Design the clockwise propeller, seen from above, for a 28 g quadcopter with four rotors. It must give 0.12 N of thrust at about 26,000 rpm for no more than 0.5 mN m.

Datum: shaft axis, heights from the top of the motor housing. The plain steel shaft is 0.8 mm across and ends 4.5 up. Neighbouring shafts are 54.9 away and carry propellers of the same size that turn the other way. In storage the ceiling is 6.3 up, and the blades of all four must lie within a 54 mm square, where each shaft stands 20.5 from the middle one way and 1.5 the other. A stalled motor puts 1.5 mN m on the joint. The owner replaces it by hand after crashes, and it will hit fingers and furniture. Yearly need: 200,000.

It hits things, so I want a plastic that bends and recovers: polypropylene, injection moulded. Two blades fit into the storage square where three or four would not. At 42 mm across they clear the neighbour by 12.9 mm.

The blades are widest at about 60 to 70% of the radius, and their pitch falls from 40° at the hub to 11° at the tip. They are up to 0.9 mm thick with edges of about 0.5 mm, so that the mould fills. At 26,000 rpm each blade, about 0.08 g, pulls with some 7 N on 3 mm² of root, a little over 2 MPa.

The hub is 3.8 across with a 0.75 bore pressed on the 0.8 shaft. Over 3.8 mm of grip, 1.5 mN m needs only 1.3 MPa of pressure at friction 0.3. The bore's floor stops on the shaft's end, which sets the height, and a 0.5 vent lets the air out.

Without a letter, nothing tells this propeller from its mirror image on the neighbouring shafts. On the wrong shaft either one pushes down, and the aircraft flips at take-off. So each blade has a raised A on top near the hub, 1.5 high and 0.15 proud, which stays below the hub's top. A mirrored A still reads A, so the mirror image's designer is asked for a B of the same size in its place. The designer of the aircraft's top shell is asked for the matching letter on the cap over each arm's pivot, 3 high and 0.2 proud, so that the owner sees which propeller goes where.

The model, in CadQuery:

```python
"""Propeller A."""

from math import cos, radians, tan
import cadquery as cq

SHAFT_TOP = 28.4
HUB_D, HUB_LOW, HUB_TOP, HUB_BORE, HUB_VENT = 3.8, 24.3, 29, 0.75, 0.5
BLADE_Z, CAMBER = 27.2, 0.04
BLADE_T, BLADE_EDGE = 0.9, 0.55
BLADE = [  # radius, leading edge, trailing edge, pitch angle
    (0.8, 1.3, -1.3, 40), (2.6, 1.9, -2.0, 36), (4.6, 2.4, -2.6, 31), (7.0, 2.8, -3.1, 25), (9.6, 3.1, -3.6, 21),
    (12.2, 3.3, -3.8, 18), (14.6, 3.3, -3.8, 15), (16.7, 3.1, -3.5, 14), (18.4, 2.7, -3.0, 13),
    (19.7, 2.1, -2.3, 12), (20.6, 1.3, -1.4, 11), (21.0, 0.5, -0.5, 11)]
LETTER_PROUD = 0.15
LETTER = [  # an A, 1.5 high with its top outward: legs and bar
    [(5.0, -0.75), (6.5, -0.15), (6.5, 0.15), (5.0, 0.75), (5.0, 0.45), (6.125, 0), (5.0, -0.45)],
    [(5.3, -0.4), (5.55, -0.4), (5.55, 0.4), (5.3, 0.4)]]


def spun(profile):
    """A profile of (radius, z) points, revolved about z."""
    return cq.Workplane("XZ").polyline(profile).close().revolve(360, (0, 0), (0, 1))


def hole(d, z0, z1, lead):
    """A hole from its mouth at z0, which lead chamfers, to z1."""
    r, way = d / 2, 1 if z1 > z0 else -1
    return spun([(0, z0), (r + lead, z0), (r, z0 + way * lead), (r, z1), (0, z1)])


def blade_line(lead, trail, pitch):
    """Leading edge, crown and trailing edge of a blade section's mean line, as (y, z)."""
    slope = tan(radians(pitch))
    middle = (lead + trail) / 2
    return [(-lead, BLADE_Z + lead * slope), (-middle, BLADE_Z + middle * slope + CAMBER * (lead - trail)), (-trail, BLADE_Z + trail * slope)]


def make_propeller_a():
    """Turns clockwise, seen from above. z = 0 is 23.9 below the top of the motor housing."""
    sections = []
    for radius, *row in BLADE:
        line = blade_line(*row)
        thick = min(BLADE_T, BLADE_EDGE + 0.2 * (row[0] - row[1])) / cos(radians(row[2]))
        upper, lower = ([(y, z + side * t / 2) for (y, z), t in zip(line, (BLADE_EDGE, thick, BLADE_EDGE))] for side in (1, -1))
        section = (
            cq.Workplane("YZ", origin=(radius, 0, 0))
            .spline(upper)
            .lineTo(*lower[2])
            .spline(lower[::-1])
            .close()
        )
        sections.append(section.val())
    blade = cq.Workplane(obj=cq.Solid.makeLoft(sections))

    legs, bar = (cq.Workplane("XY").polyline(outline).close().extrude(HUB_TOP) for outline in LETTER)
    letter = legs.union(bar).intersect(blade.translate((0, 0, LETTER_PROUD)))  # its top follows the blade's

    blade = blade.union(letter)  # one on each blade, for balance
    hub = spun([(0, HUB_LOW), (HUB_D / 2 - 0.05, HUB_LOW), (HUB_D / 2, BLADE_Z), (HUB_D / 2 - 0.02, HUB_TOP - 0.3), (HUB_D / 2 - 0.4, HUB_TOP), (0, HUB_TOP)])
    return (
        hub.union(blade)
        .union(blade.rotate((0, 0, 0), (0, 0, 1), 180))
        .cut(hole(HUB_BORE, HUB_LOW, SHAFT_TOP, lead=0.3))  # its floor stops on the shaft's end
        .cut(hole(HUB_VENT, HUB_TOP, SHAFT_TOP, lead=0.2))
    )


result = make_propeller_a()
```
